This closes the top of a slide-in battery for a toy quadcopter. Children handle it, so it must not come open.

Levels are measured from the rim of the case, an ABS tray 72.4 x 27 mm with 0.9 mm walls.

- The bay's roof is 1.1 mm above the rim, and the battery slides in under it, nose first.
- The cell's top is 0.85 mm below the rim. It is 9.5 mm thick and may swell by 9%.
- A circuit board's upper face is 3.1 mm down and its underside 3.9 mm. It needs holding down at both sides, 5.7 to 8.7 mm behind the nose.
- The nose wall has three notches open at the top. The middle one, 9.2 mm wide, must be shut down to the board's underside, above a USB socket. Those 7.7 mm either side, 4.3 mm wide, must leave a slit from 1.95 to 2.75 mm down for a contact blade.
- The tail wall has a notch 8 mm wide and 1.2 mm deep.

A lid that children can't open has no screws or snaps. I mould it in ABS, the same as the case, and weld it on by ultrasound. Flat on flat, the weld would be weak, so the underside has a ridge that melts, 0.3 mm high and 0.35 mm wide. It runs along the middle of the case's walls, and the tongues take its place at the notches.

It is 0.95 mm thick, which leaves 0.15 mm under the bay's roof, and still 0.08 mm if the melted ridge stays on the walls as a film of 0.07 mm. Its upper edges are chamfered so that they don't catch on the way in. Over the cell it is flat underneath, because a rib there would take the 0.85 mm that the cell needs to swell.

Everything else hangs from the underside. One tongue fills the middle notch down to the board's underside. Two shorter ones stop 1.95 mm down and form the slits' roofs, sloped at the outside to lead the blades in. A fourth, 7.8 mm wide, drops into the tail's notch. Together they locate the lid sideways for welding, but not lengthwise: the notches run right through the walls, so with the tongues alone the lid could slip more than 0.5 mm forward, off the line of the weld, and press its tail tongue against the cell. Two lugs underneath, inside the nose wall and outboard of the slits, prevent that. Each is 0.8 mm deep, 1.2 mm wide and 0.5 mm thick, and stands 0.1 mm clear of the wall. Backward the lid can slip only 0.2 mm before the middle tongue and the board's edge stop it, which keeps the ridge on the walls. Lugs inside the tail wall would stand too close to the end of the cell.

Two ribs reach 3.1 mm down and hold the board on its supports.

CAD program (build123d, mm):

```python
"""Battery lid, drawn where it sits in the craft: the case's rim is at z = 33.4, and its nose at x = 10.2 points to +x."""

import math
from functools import cache
from build123d import *

DRAFT = math.tan(math.radians(1))
Z_UPPER = 34.5  # the bay's roof
PACK_X0, PACK_X1, PACK_Y, PACK_WALL, LID_T, PACK_CHAMFER = -62.4, 10.2, 13.5, 0.9, 0.95, 0.5
PACK_Z1 = Z_UPPER - 0.15 - LID_T
LID_KEY_W, LID_KEY_H = 8, 1.2
RIDGE_W, RIDGE_H, RIDGE_TIP = 0.35, 0.3, 0.05  # melts in the weld; the tip's width is what a mould can hold
CONTACT_Y = 7.7
CONTACT_W = 3.6
CONTACT_T = 0.5
CLIP_T = 0.35
SLIT_W, SLIT_H, SLIT_LEAD = CONTACT_W + 0.7, CONTACT_T + 0.3, 0.45  # too narrow for a coin, a key or a plug
USB_W = 9.2
CHARGE_T = 0.8
CHARGE_Z = PACK_Z1 - 3.1  # the circuit board's upper face; the clips that grip the blades lie on it
CONTACT_Z = CHARGE_Z + CLIP_T  # the blades' underside


def polar(r, degrees, z=0):
    return Vector(r * math.cos(math.radians(degrees)), r * math.sin(math.radians(degrees)), z)


def whole(half):
    """The corners of a symmetric outline, anticlockwise, from those of its left half."""
    return [*half, *[(x, -y, r) for x, y, r in reversed(half) if y]]


def both(*shapes):
    return [twin for shape in shapes for twin in (shape, shape.mirror(Plane.XZ))]


def oblong(x0, x1, y0, y1, r=0):
    return [(x0, y0, r), (x1, y0, r), (x1, y1, r), (x0, y1, r)]


def belt(circles, z):
    """The outline that runs anticlockwise round circles (x, y, r); a negative r is a hollow corner."""
    runs, edges = [], []
    for (x0, y0, r0), (x1, y1, r1) in zip(circles, circles[1:] + circles[:1]):
        out = polar(1, math.degrees(math.atan2(y1 - y0, x1 - x0) - math.acos((r0 - r1) / math.hypot(x1 - x0, y1 - y0))))
        runs.append((Vector(x0, y0, z) + out * r0, Vector(x1, y1, z) + out * r1))
    for (start, end), (onward, _) in zip(runs, runs[1:] + runs[:1]):
        edges.append(Edge.make_line(start, end))
        if (onward - end).length > 1e-6:
            edges.append(Edge.make_tangent_arc(end, end - start, onward))
    return Wire(edges)


def outline(corners, z, inset=0):
    """The outline through anticlockwise corners (x, y, radius), moved in by inset."""
    circles = []
    for before, (x, y, r), after in zip(corners[-1:] + corners[:-1], corners, corners[1:] + corners[:1]):
        u, v = Vector(x - before[0], y - before[1]).normalized(), Vector(after[0] - x, after[1] - y).normalized()
        side = math.copysign(1, u.cross(v).Z)
        r = side * max(r - side * inset, 0.2) if r else 0
        centre = Vector(x, y) + Vector(-u.Y - v.Y, u.X + v.X) * ((inset + r) / (1 + u.dot(v)))
        circles.append((centre.X, centre.Y, r))
    return belt(circles, z)


def stack(*levels):
    """A solid through levels (corners, z, inset)."""
    return Solid.make_loft([outline(*level) for level in levels], ruled=True)


def prism(corners, wide, narrow, inset=0, lean=DRAFT, at=None):
    """A drafted solid from its wide end to its narrow end; the corners hold at level at, or at the wide end."""
    way, at = math.copysign(lean, narrow - wide), wide if at is None else at
    return stack(*[(corners, z, inset + (z - at) * way) for z in sorted((wide, narrow))])


def rib(x0, x1, y0, y1, root, tip):
    return prism(oblong(x0, x1, y0, y1), root, tip, at=tip)


PACK = whole([(PACK_X1, PACK_Y, 2.2), (PACK_X0 + 0.9, PACK_Y, 1.5), (PACK_X0, 0, 100)])


@cache
def make_battery_lid():
    """Welded on by ultrasound. Its tongues in the case's notches locate it sideways, and its lugs keep it from slipping forward; over the cell it is flat, with room for the cell to swell by 9 percent."""
    top, inside, lip = PACK_Z1 + LID_T, PACK_X1 - PACK_WALL - 0.15, CONTACT_Z + SLIT_H
    middle, nose = PACK_WALL / 2, PACK_X1 - PACK_WALL  # of the case's walls; the nose wall's inner face
    with BuildPart() as lid:
        add(stack((PACK, PACK_Z1, 0), (PACK, top - PACK_CHAMFER + 0.1, 0.01), (PACK, top, PACK_CHAMFER)))
        add(stack((PACK, PACK_Z1 - RIDGE_H, middle - RIDGE_TIP / 2), (PACK, PACK_Z1, middle - RIDGE_W / 2))
            - stack((PACK, PACK_Z1 - RIDGE_H, middle + RIDGE_TIP / 2), (PACK, PACK_Z1, middle + RIDGE_W / 2)))  # the weld's ridge; the tongues swallow it at the notches
        add(both(rib(nose - 0.6, nose - 0.1, PACK_Y - 3.4, PACK_Y - 2.2, PACK_Z1, PACK_Z1 - 0.8)))  # lugs keep the lid from slipping forward
        add(both(rib(1.5, 4.5, PACK_Y - PACK_WALL - 1.4, PACK_Y - PACK_WALL - 0.18, PACK_Z1, CHARGE_Z)))  # hold the charge board down
        add(rib(inside, PACK_X1 - 0.07, -USB_W / 2 + 0.1, USB_W / 2 - 0.1, PACK_Z1, CHARGE_Z - CHARGE_T))  # shuts the socket's notch
        add(both(stack(*[(oblong(inside, PACK_X1 - back, CONTACT_Y - SLIT_W / 2 + 0.1, CONTACT_Y + SLIT_W / 2 - 0.1), z, inset)
                         for z, back, inset in ((lip, SLIT_LEAD, 0.03), (lip + SLIT_LEAD, 0, 0.025), (PACK_Z1, 0, 0))])))  # leave a slit for each blade
        add(rib(PACK_X0 + 0.3, PACK_X0 + 1.5, -LID_KEY_W / 2 + 0.1, LID_KEY_W / 2 - 0.1, PACK_Z1, PACK_Z1 - LID_KEY_H + 0.05))
    return lid.part


result = make_battery_lid()
```
